This shaft takes a gear motor's torque to a drive roller and a belt pulley. Heights count from the roller's middle. The motor's 8 mm shaft enters from above and ends at +8 mm; it has a flat 1 mm deep from +8 to +20 mm. It reverses at 1.8 N m and holds the crawler unpowered; dragging that can bring 4.9 N m. Bearings with 12 mm bores and inner rings up to 14.9 mm across sit at +16 to +21 mm and at −21 to −16 mm. The roller's hub fills −16 to +15 mm, with a 12.03 mm bore that slides on the shaft and a way for a 4 × 4 × 10 mm key centred at −5 mm. The pulley, with an 8 mm bore, reaches from −25.15 to −45.35 mm, with its set screws at −41.6 mm. The roller presses sideways with up to 258 N. Dry outdoor use; 20 yearly.

A set screw on the motor's shaft could work loose under reversing torque, and this joint also holds the crawler up. So the motor drives through a D-shaped bore on its own flat, with 0.05 mm of play a side.

About 11.8 mm of the flat engages. Its half width squared is 4² − 3² = 7 mm², so at 4.9 N m the edge pressure is 3 × 4,900 / (11.8 × 7) = 178 N/mm². Stainless 303 carries that and turns well. The D is broached, and a 7 mm drilled hole runs 2.5 mm further for the chips. It ends 5.3 mm above the keyway, so the two never weaken the same section.

The 12.01 mm journals are a press fit in the bearings. A collar 14.5 mm across and 1 mm thick parts the upper bearing from the hub and touches only its inner ring. The end steps down to 8 mm for the pulley, with a flat for a set screw.

The model, in build123d:

```python
"""Hollow shaft. Its D bore takes the motor's torque on the flat of the motor's shaft."""

from build123d import *

EDGE, LEAD = 0.3, 0.5  # broken edge, lead-in chamfer
JOURNAL = 0.01
ROLLER_W = 30
FORK = 16
BEARING_W = 5
SEAT_Z = FORK + BEARING_W
FLAT_DEEP = 1
FLAT_L = 6
CARRIER_BOTTOM = -24
HUB_SPIGOT = 14.5
DRIVE_SHAFT_D = 12
STUB_D = 8
MOTOR_SHAFT = 8
MOTOR_FLAT_L = 12
D_PLAY, D_MOUTH, D_CHIP_ROOM = 0.05, 1.2, 2.5  # the hollow shaft's D bore: play a side, its round mouth, and the drilled hole beyond the broach
D_BORE, D_FLAT, D_END = MOTOR_SHAFT + 2 * D_PLAY, MOTOR_SHAFT / 2 - FLAT_DEEP + D_PLAY, D_MOUTH + MOTOR_FLAT_L
KEY_W = 4
KEY_L = 10
KEY_Z = -5
KEY_IN_SHAFT = 2.5
PULLEY_HUB_L = 7.5
PULLEY_L = 20.2
IDLER_SPACER_L = 2.5
BELT_Z = CARRIER_BOTTOM - IDLER_SPACER_L - BEARING_W
PULLEY_TOP = BELT_Z + (PULLEY_L - PULLEY_HUB_L) / 2
PULLEY_SET_Z = PULLEY_TOP - PULLEY_L + PULLEY_HUB_L / 2
DOWNWARD = (Align.CENTER, Align.CENTER, Align.MAX)


def outline(points, plane=Plane.XY):
    """A polygon; a third number rounds that corner."""
    with BuildSketch() as sketch:
        with BuildLine():
            Polyline(*[p[:2] for p in points], close=True)
        make_face()
        for x, y, *radius in points:
            if radius:
                fillet(sketch.vertices().sort_by_distance((x, y, 0))[0], radius[0])
    return plane * sketch.sketch


def turned(points):
    """Revolves a half section (radius, z) about z."""
    revolve(outline(points, Plane.XZ), Axis.Z)


def bore(d, depth, start=0):
    """A round hole along -z of each location."""
    with Locations((0, 0, -start)):
        Cylinder(d / 2, depth - start, align=DOWNWARD, mode=Mode.SUBTRACT)


def lead_in(d, size=LEAD):
    Cone(d / 2, d / 2 + size, size, align=DOWNWARD, mode=Mode.SUBTRACT)


def flat(radius, z, length=FLAT_L):
    """A flat for a set screw, on the +y side of a shaft."""
    with Locations((0, radius, z)):
        Box(3 * radius, 2 * FLAT_DEEP, length, mode=Mode.SUBTRACT)


def make_second_shaft():
    r, s, c, end = (DRIVE_SHAFT_D + JOURNAL) / 2, STUB_D / 2, HUB_SPIGOT / 2, PULLEY_TOP - PULLEY_L
    with BuildPart() as shaft:
        turned([(0, end), (s - LEAD, end), (s, end + LEAD), (s, PULLEY_TOP), (r - EDGE, PULLEY_TOP), (r, PULLEY_TOP + EDGE),
                (r, ROLLER_W / 2), (c, ROLLER_W / 2), (c, FORK), (r, FORK), (r, SEAT_Z - LEAD), (r - LEAD, SEAT_Z), (0, SEAT_Z)])
        flat(s, PULLEY_SET_Z)
        with BuildSketch(Plane.XZ.offset(DRIVE_SHAFT_D / 2 - KEY_IN_SHAFT)):
            with Locations((0, KEY_Z)):
                SlotOverall(KEY_L, KEY_W, rotation=90)
        extrude(amount=r, mode=Mode.SUBTRACT)
    return shaft.part


D_DRILL, D_DRILL_Y = MOTOR_SHAFT - FLAT_DEEP, -FLAT_DEEP / 2

with BuildPart() as shaft:
    add(make_second_shaft())
    with BuildSketch(Plane.XY.offset(SEAT_Z)):
        Circle(D_BORE / 2)
        with Locations((0, D_FLAT)):
            Rectangle(D_BORE, D_BORE, align=(Align.CENTER, Align.MIN), mode=Mode.SUBTRACT)
    extrude(amount=-D_END, mode=Mode.SUBTRACT)
    with Locations((0, 0, SEAT_Z)):
        bore(D_BORE, D_MOUTH)
        lead_in(D_BORE, EDGE)
    with Locations((0, D_DRILL_Y, SEAT_Z)):
        bore(D_DRILL, D_END + D_CHIP_ROOM)

result = shaft.part
```
